First gear of a small extruder drive, on the motor's own shaft. All positions are measured forward from the motor's mounting face.

The shaft is 5 mm, plain, and ends at 7.5 mm. The motor's pilot stands 2 mm high. The mating wheel has 49 teeth of module 0.3, 20 degrees, profile shift -0.1, thinned by 0.025 mm. It runs from 5.5 to 7.5 mm, with its axis 11.4 mm from the motor's. The housing leaves a bore 9.4 mm across, 8.1 mm deep.

The motor gives 0.05 N m, both ways, with constant reversals. Play in the mesh should be 0.03 to 0.1 mm. 5,000 a year.

The centre distance gives the tooth count: 2 x 11.4 / 0.3 - 49 = 27. The tips are then 8.7 mm across and clear the housing bore by 0.35 mm all round.

Constant reversals would work a small set screw loose, and there is little room for a hub. The pinion is therefore pressed on, with a 4.98 mm bore for 0.02 mm of interference. It is 5 mm wide although its mate is only 2 mm. The extra width is grip on the shaft, and its rear end still clears the pilot by 0.5 mm.

The material is 42CrMo4, turned and hobbed. The wall between bore and tooth root is 1.2 mm. The tooth load is small, 0.05 / 0.00405 = 12 N. Thinning the teeth by 0.025 mm brings the play in the mesh to about 0.07 mm.

The part in FreeCAD (millimetres):

```python
"""Motor pinion.

Z = 0 is its front end, 7.5 mm forward of the motor's mounting face; Z runs back toward the motor.
"""

import FreeCAD as App
import Part
from FreeCAD import Vector
from math import acos, cos, pi, radians, sin, tan

MOTOR_SHAFT = 5
PRESS = 0.02
MOTOR_PINION = (0.3, 27, 0, 0.025)
MOTOR_PINION_W = 5


def teeth(module, count, shift, thinning):
    """Outline of a 20 degree involute spur gear with a tooth on +X."""
    pitch, pressure = module * count / 2, radians(20)
    base, tip, root = pitch * cos(pressure), pitch + module * (1 + shift), pitch - module * (1.25 - shift)
    half = (module * (pi / 2 + 2 * shift * tan(pressure)) - thinning) / (2 * pitch) + tan(pressure) - pressure

    def polar(r, angle):
        return Vector(r * cos(angle), r * sin(angle), 0)

    def flank(r, side, turn):
        roll = acos(min(base / r, 1))
        return polar(r, turn + side * (half - tan(roll) + roll))

    foot = max(base, root)
    middle = 0.6 * foot + 0.4 * tip
    outline = []
    for k in range(count):
        turn = 2 * pi * k / count
        if root < base:
            outline.append(Part.LineSegment(flank(root, -1, turn), flank(base, -1, turn)))
        outline += [
            Part.Arc(flank(foot, -1, turn), flank(middle, -1, turn), flank(tip, -1, turn)),
            Part.Arc(flank(tip, -1, turn), polar(tip, turn), flank(tip, 1, turn)),
            Part.Arc(flank(tip, 1, turn), flank(middle, 1, turn), flank(foot, 1, turn)),
        ]
        if root < base:
            outline.append(Part.LineSegment(flank(base, 1, turn), flank(root, 1, turn)))
        outline.append(
            Part.Arc(
                flank(root, 1, turn),
                polar(root, turn + pi / count),
                flank(root, -1, turn + 2 * pi / count),
            )
        )
    return Part.Wire([curve.toShape() for curve in outline])


gear = MOTOR_PINION
width = MOTOR_PINION_W
bore = MOTOR_SHAFT - PRESS

wheel = Part.Face(teeth(*gear)).extrude(Vector(0, 0, width))
wheel = wheel.cut(Part.makeCylinder(bore / 2, width))

result = wheel
Part.show(result)
```
